At the tail of a small drone, one part has to hold the video aerial and the receiver's T aerial. Origin: midway between the rear posts, on the lower plate, y pointing aft.

- The video aerial's stem is 3.5 mm thick and should point aft and slightly upward, clear of the roof.
- The T aerial needs support at two points in one line across the craft; it passes a 3 mm hole.
- Post sleeves, 7.5 mm in diameter at z = 25 and 6.9 mm at z = 0, stand at (±14.6, 0).
- The roof's underside is at z = 25. Its tail edge runs from y = 1.1 in the middle to 4.2 at x = ±17.6.
- Guard tongues at x = ±12.1 point at each other, with tips at y = -13.7 and -5.0. They are 2 mm thick at z = 25 and 1.4 mm at z = 0, where the tips are 0.3 mm further back. They come down from above and are the only side fixing. The front pair stand on guard legs, which take up x = ±10.9 to ±14 from y = -20.8 to -15.0.
- Tail strikes happen; nothing should snap. Cable ties need somewhere to go.
- 2,000 a year.

Tail strikes call for a material that folds, so this is moulded in TPU. The slanted aerial hole is drilled afterwards.

Two side walls, 25.3 mm high, are squeezed 0.3 mm between the plates. Grooves in their ends taper with the guard tongues, 0.1 mm tight a side. The walls are hollowed from below.

Behind the roof's edge a plate slants 15.5° from upright, so a bore square to it points the aerial aft and 15.5° up. This 3.2 mm bore, lengthened by a collar to about 4.5 mm of grip, holds the 3.5 mm stem. Two arms, 3 mm thick, splay 16.5° outward and end in eyes with 3.5 mm holes in one line for the T aerial.

The body between the posts is 21 mm wide, 0.35 mm clear of each sleeve at z = 25 and 0.5 mm at z = 10. A sill, a bar and a shelf join the walls. The shelf ends 0.3 mm short of the bar, so that the mould halves can shut on a slope. Slots through the sides, at z = 10, are for cable ties. A small tie is about 1 mm thick and would jam in the 0.5 mm between wall and sleeve, so each wall has a groove 1 mm deep and 3 mm high in its outer face, from the slot to the aft edge, which gives the tie 1.5 mm. How easily a tie threads past the sleeves is to be tested.

The model, in build123d:

```python
"""Antenna holder."""

from math import cos, radians, sin, tan
from build123d import *

END_POST_Y = 81.4
POST_L = 25
LEAD_IN = 0.3  # at the top of each groove
DRAFT = 0.65
TONGUE_X, TONGUE_T, TONGUE_L = 12.1, 2, 1  # the guard's tongues: place, thickness at the top, reach into the grooves
GRIP = 0.1  # a side: grooves on the guard's tongues
SQUEEZE = 0.3  # of the side walls between the plates
CHEEK_OUT_X, CHEEK_Y, CHEEK_R = 14.5, (66.7, 77.4), 0.8
CHEEK_L, CHEEK_MID_Y = CHEEK_Y[1] - CHEEK_Y[0], sum(CHEEK_Y) / 2
CHEEK_H = POST_L + SQUEEZE
HOLDER_W, HOLDER_IN_W, HOLDER_FRONT, HOLDER_BACK = 21, 16.6, -20.8, 3.5
WALL_FRONT = CHEEK_Y[0] - END_POST_Y
BAR_L, BAR_T, BAR_Z, SHELF_Z = 6.5, 1.5, 22.75, 16.8
SHELF_BACK = WALL_FRONT - 0.3  # ends short of the bar, so that the mould's halves shut on a slope between them
SILL_H, SILL_FRONT = 8, -3.8
POCKET_W, POCKET_Z, POCKET_DEPTH = 10, (1.25, 5.25), 5
TIE_X, TIE_W, TIE_H = 7.3, 2, 3.5
JAMB_SLOT, JAMB_SLOT_AT = (2, 2.5), (0, 10)  # for a cable tie
JAMB_GROOVE_DEPTH, JAMB_GROOVE_H = 1, 3  # leads the tie aft, between the wall and the post's sleeve
RECESS_L, RECESS_DEPTH, RECESS_Z = 5.6, 2, 16
CORING_X, CORING_W, CORING_H = 11.4, 2.6, 14  # hollows each side wall from below
ARM_X, ARM_Y, ARM_SPLAY, ARM_Z = 9.7, 5.3, 16.5, 16.5
ARM_T, ARM_EDGE, ARM_ROOT_H, ARM_NECK_H = 3, 0.6, 6.2, 4.4
EYE_AT, EYE_Z, EYE_R, EYE_HOLE = 17, 3.9, 3.7, 3.5  # both eyes in one line, for the receiver's T aerial
EYE = Vector(ARM_X + EYE_AT * sin(radians(ARM_SPLAY)), ARM_Y + EYE_AT * cos(radians(ARM_SPLAY)), ARM_Z + EYE_Z)
VISOR = [(HOLDER_BACK, 27.25), (4.9, 27.25), (7.6, 17.5), (7.6, ARM_Z), (HOLDER_BACK, ARM_Z)]  # y, z of the slanted plate
VISOR_EDGE = 0.6
AERIAL_MOUTH, AERIAL_AT, AERIAL_TILT = 4.4, (0, 5.9, 23.6), 15.5  # square to the slanted plate
AERIAL_HOLE, AERIAL_DEPTH, COLLAR_W, COLLAR_L = 3.2, 8, 6.4, 2.5  # a collar ahead of the plate helps to grip the video aerial's 3.5 mm stem
ON_FLOOR = (Align.CENTER, Align.CENTER, Align.MIN)


def polar(length, angle):
    return Vector(length * cos(radians(angle)), length * sin(radians(angle)))


def outline(points):
    """A face on XY that looks up, whichever way round its corners are listed."""
    face = Face(Wire.make_polygon([Vector(p) for p in points]))
    return face if face.normal_at().Z > 0 else -face


def nearest(shape, *points):
    return [shape.vertices().sort_by_distance(Vector(p))[0] for p in points]


def cheek_wall(inside_x):
    """A wall between two of the guard's tongues, about its own middle; its grooves taper with them and wedge tight."""
    with BuildPart(mode=Mode.PRIVATE) as groove:
        for z, flare in ((0, 0), (CHEEK_H - 2 * LEAD_IN, 0), (CHEEK_H, LEAD_IN)):
            wider = flare - (POST_L - z) * tan(radians(DRAFT))
            with BuildSketch(Plane.XY.offset(z)):
                Rectangle(TONGUE_T + 2 * (wider - GRIP), 2 * (TONGUE_L + wider))
        loft(ruled=True)
    with BuildPart(mode=Mode.PRIVATE) as wall:
        with BuildSketch(), Locations((inside_x, 0)):
            RectangleRounded(CHEEK_OUT_X - inside_x, CHEEK_L, CHEEK_R, align=(Align.MIN, Align.CENTER))
        extrude(amount=CHEEK_H)
        with Locations((TONGUE_X, 0)), GridLocations(0, CHEEK_L, 1, 2):
            add(groove.part, mode=Mode.SUBTRACT)
    return wall.part


def antenna_arm():
    """One arm, splayed outward; it folds away in a tail strike."""
    with BuildPart(mode=Mode.PRIVATE) as arm:
        with BuildSketch(Plane((ARM_X, ARM_Y, ARM_Z), x_dir=polar(1, 90 - ARM_SPLAY), z_dir=polar(1, -ARM_SPLAY))) as side:
            add(outline([(-1, 0), (EYE_AT + EYE_R, 0), (EYE_AT + EYE_R, EYE_Z), (EYE_AT, ARM_NECK_H), (EYE_AT / 2, ARM_NECK_H), (-1, ARM_ROOT_H)]))
            with Locations((EYE_AT, EYE_Z)):
                Circle(EYE_R)
            fillet(nearest(side.sketch_local, (EYE_AT - EYE_R, ARM_NECK_H), (EYE_AT / 2, ARM_NECK_H)), EYE_R)
        extrude(amount=ARM_T / 2, both=True)
        flanks = arm.faces().filter_by(lambda f: abs(f.normal_at().dot(polar(1, -ARM_SPLAY))) > 0.99)
        fillet(flanks.edges().filter_by(lambda e: e.center().Z > ARM_Z + ARM_EDGE), ARM_EDGE)
    return arm.part


def moulded_holder():
    """The antenna holder as it leaves the mould, before the aerial's hole is drilled."""
    wall_y = CHEEK_MID_Y - END_POST_Y
    with BuildPart() as holder:
        # one side wall, with its grooves and its arm
        add(cheek_wall(HOLDER_IN_W / 2).moved(Pos(Y=wall_y)))
        with Locations((CHEEK_OUT_X, wall_y, RECESS_Z)):
            Box(2 * RECESS_DEPTH, RECESS_L, POST_L, align=ON_FLOOR, mode=Mode.SUBTRACT)
        with BuildSketch(Plane.YZ.offset(HOLDER_IN_W / 2)):
            add(outline([(WALL_FRONT, 0), (HOLDER_BACK, 0), (HOLDER_BACK, ARM_Z - 2), (HOLDER_BACK + 2, ARM_Z), (HOLDER_BACK, CHEEK_H),
                         (WALL_FRONT, CHEEK_H), (HOLDER_FRONT, BAR_Z), (HOLDER_FRONT, SHELF_Z), (WALL_FRONT, SHELF_Z)]))
            with Locations(JAMB_SLOT_AT):
                Rectangle(*JAMB_SLOT, mode=Mode.SUBTRACT)
        extrude(amount=(HOLDER_W - HOLDER_IN_W) / 2)
        with Locations((HOLDER_W / 2, HOLDER_BACK, JAMB_SLOT_AT[1])):  # from the slot's front end out through the aft edge
            Box(2 * JAMB_GROOVE_DEPTH, 2 * HOLDER_BACK + JAMB_SLOT[0], JAMB_GROOVE_H, mode=Mode.SUBTRACT)
        with Locations((CORING_X, wall_y)):
            Box(CORING_W, RECESS_L, CORING_H, align=ON_FLOOR, mode=Mode.SUBTRACT)
        add(antenna_arm())
        mirror(about=Plane.YZ)
        with Locations((0, EYE.Y, EYE.Z)):
            Cylinder(EYE_HOLE / 2, 4 * EYE.X, rotation=(0, 90, 0), mode=Mode.SUBTRACT)
        # shelf, bar, sill and slanted plate between the walls
        for front, back, z, high in ((HOLDER_FRONT, SHELF_BACK, SHELF_Z, BAR_T), (WALL_FRONT, WALL_FRONT + BAR_L, BAR_Z, BAR_T), (SILL_FRONT, HOLDER_BACK, 0, SILL_H)):
            with Locations((0, (front + back) / 2, z)):
                Box(HOLDER_W, back - front, high, align=ON_FLOOR)
        with BuildPart() as visor:
            with BuildSketch(Plane.YZ):
                add(outline(VISOR))
            extrude(amount=HOLDER_W / 2, both=True)
            fillet(visor.faces().sort_by(Axis.Z)[-1].edges(), VISOR_EDGE)
        with Locations((0, HOLDER_BACK - COLLAR_L / 2, ARM_Z)):
            Box(COLLAR_W, COLLAR_L, POST_L - ARM_Z, align=ON_FLOOR)
        with Locations((0, HOLDER_BACK, POCKET_Z[0])):
            Box(POCKET_W, 2 * POCKET_DEPTH, POCKET_Z[1] - POCKET_Z[0], align=ON_FLOOR, mode=Mode.SUBTRACT)
        with Locations((0, HOLDER_BACK)), GridLocations(2 * TIE_X, 0, 2, 1):
            Box(TIE_W, 2 * POCKET_DEPTH, TIE_H, align=ON_FLOOR, mode=Mode.SUBTRACT)
    return holder.part


with BuildPart() as holder:
    add(moulded_holder())
    with Locations(Location(AERIAL_AT, (AERIAL_TILT - 90, 0, 0))):
        CounterSinkHole(AERIAL_HOLE / 2, AERIAL_MOUTH / 2, AERIAL_DEPTH, 90)

result = holder.part
```
